- Through this tube the sealed refrigerant circuit of a drink dispenser is evacuated and filled with 35 g of propane. Afterwards it must stay gas-tight for the life of the machine.
- Datum: counter, z = 0; x from the centre, y from the cabinet's front.
- It starts in an upright compressor socket, mouth at (−45, 125, 220), 8 mm deep, 6.1 mm bore.
- The work is done from the left, with that side panel off. Once fitted, the panel's inner face is at x −129.
- The compressor's top is at z 210; motors hang down to z 279.
- The compressor rocks by about 1 mm. Nothing else supports the tube.
- 4,000 a year.

A valve would leave a permanent seal that could leak propane. A plain tube that is closed for good has none, so this is soft copper, 6 mm with a 0.8 mm wall, which can be pinched flat and brazed.

It rises from the socket to z 248, between compressor and motors, and turns left with one bend of 12 mm centre-line radius. The open end thus points at the technician.

The program shows the tube as sealed. It is fitted 50 mm longer, so that the charging coupling has round tube to grip beyond the pinch. After charging, with the coupling still on, the last 14 mm of the length shown are pinched to a solid strip about 9.2 mm wide and 1.8 mm thick, little more than two walls. A 7 mm transition leads into it from the round tube, so that the copper is not creased sharply. The surplus is then cut off together with the coupling, and once a gas detector finds no propane there, the end is brazed shut.

The sealed tip lies at x −118, which leaves 11 mm to the closed panel. The tube moves with the compressor and touches nothing, so it needs no clip.

The part in FreeCAD (millimetres):

```python
"""Process tube. The circuit is tested, evacuated and charged with 35 g of R290 through it; then its end is pinched and brazed shut.

The origin is the tube's lower end, at the bottom of the socket: (-45, 125, 212) from the brief's datum. The axes run the same way.
"""

import FreeCAD as App
import Part
from FreeCAD import Vector

TUBE = 6
TUBE_WALL = 0.8
TUBE_R = 12
PROCESS = (-45, 125, 220)  # the compressor's stub
LINES_Z = 248
PROCESS_L, PINCH = 73, (7, 14)
SOCKET = 8

rise = LINES_Z - (PROCESS[2] - SOCKET)
neck = -PROCESS_L + sum(PINCH)
across = App.Placement(
    Vector(neck, 0, rise),
    App.Rotation(Vector(0, 1, 0), Vector(0, 0, -1), Vector(-1, 0, 0)),
)


def flat(inset):
    """The outline of the flat pinch, where the flare ends."""
    return Part.Wire(Part.Ellipse(Vector(0, 0, PINCH[0]), 4.6 - inset, 0.9 - inset).toShape())


def flare(inset):
    """The change from the round tube to the flat pinch."""
    circle = Part.Wire(Part.makeCircle(TUBE / 2 - inset))
    loft = Part.makeLoft([circle, flat(inset)], True)
    loft.Placement = across
    return loft


ring = Part.makeFace(
    [Part.Wire(Part.makeCircle(TUBE / 2)), Part.Wire(Part.makeCircle(TUBE / 2 - TUBE_WALL))],
    "Part::FaceMakerBullseye",
)
centre = Vector(-TUBE_R, 0, rise - TUBE_R)
axis = Vector(0, -1, 0)
bend_start = ring.translated(Vector(0, 0, rise - TUBE_R))
bend_end = bend_start.rotated(centre, axis, 90)

upright = ring.extrude(Vector(0, 0, rise - TUBE_R))
bend = bend_start.revolve(centre, axis, 90)
level = bend_end.extrude(Vector(neck + TUBE_R, 0, 0))
tube = upright.multiFuse([bend, level])

pinch = Part.Face(flat(0)).extrude(Vector(0, 0, PINCH[1]))
pinch.Placement = across

result = tube.fuse(flare(0)).cut(flare(TUBE_WALL)).fuse(pinch).removeSplitter()
Part.show(result)
```
